**Barrier between the two coil layers in a generator's stator slot**
- The two coils in every slot belong to different phases, with up to 400 V between them.
- Radii are from the machine's axis. The layers meet at radius 167.5; the outer coil fills the slot from there to its floor at 181.2.
- The slot is already lined. Between the linings it is 12.4 mm wide at radius 167.5 and 13.1 mm at 172.5.
- The core is 175 mm long; the slot leans 6.4° along it.
- Beyond each end of the core the inner coil runs nearly straight on, and the outer one is bent outward, its near side to about radius 188. Papers between the phases begin 22 mm from the core and take over there.
- The outer coil goes in first. The inner one is then fed in wire by wire and presses on the barrier.
- Class H winding, 180 °C, varnished afterwards.
- Needed: 57,600 a year.

With up to 400 V between the layers, no loose wire may find its way past the barrier's edge. A flat strip could shift sideways or tip while the second coil is fed in.

So the separator is a U. Its web lies across the slot at radius 167.5, and its two legs reach 5 mm down the walls, between the lining and the outer coil. The legs splay with the slot, from 12.4 to 13.1 mm. A wire of the inner coil that is pushed into the corner meets the leg, not the other phase.

It is die-cut from 0.4 mm aramid paper, which suits 180 °C and takes varnish, and folded hot over a form.

The length is 218 mm, much more than the core, because the coils are still close together as they leave the slot, and nothing else parts them until the phase papers begin. Measured along the axis, each end stands out 20.8 mm at its middle. In the leaning slot its leading corner stops about 0.5 mm before the phase papers, so the two don't collide.

CAD program (CadQuery, mm):

```python
"""Slot separator. A U that caps the lower coil inside the liner, and runs on to the phase papers."""

from math import hypot
import cadquery as cq

CORE_L = 175
SLOT_TOP_R = 151.5
SLOT_FLOOR_R = 181.5
SLOT_TOP_W = 11
SLOT_FLOOR_W = 14.8
LINER_T = 0.3
CLOSURE_T = 0.4
SEPARATOR_R = 167.5
SEPARATOR_LAP = 5
HEAD_GAP = 25
PAPER_PROUD = 3
HEAD_ROOT = CORE_L / 2 + HEAD_GAP
FLARE = (SLOT_FLOOR_W - SLOT_TOP_W) / 2 / (SLOT_FLOOR_R - SLOT_TOP_R)


def slot_half(r, inset=0):
    """Half a stator slot's width at r, inset from its wall."""
    return SLOT_TOP_W / 2 + (r - SLOT_TOP_R) * FLARE - inset * hypot(1, FLARE)


def across_slot(half):
    """A line that is symmetric about the middle of a slot, from its first half."""
    return [*half, *((r, -w) for r, w in half[::-1])]


# The legs end square to the slot's wall, so their inner corners lie a little further out
TIP_R = SEPARATOR_R + SEPARATOR_LAP
INNER_TIP_R = TIP_R + CLOSURE_T * FLARE / hypot(1, FLARE)

SEPARATOR_LINE = across_slot([(r, slot_half(r, LINER_T)) for r in (TIP_R, SEPARATOR_R)])
INNER_LINE = across_slot(
    [(r, slot_half(r, LINER_T + CLOSURE_T)) for r in (INNER_TIP_R, SEPARATOR_R + CLOSURE_T)]
)

result = (
    cq.Workplane("XY")
    .polyline(SEPARATOR_LINE + INNER_LINE[::-1])
    .close()
    .extrude(HEAD_ROOT - PAPER_PROUD - 0.5, both=True)
    # Inner bends, then outer bends
    .edges("|Z").edges(">>X[1]").fillet(CLOSURE_T)
    .edges("|Z").edges("<X").fillet(2 * CLOSURE_T)
)
```
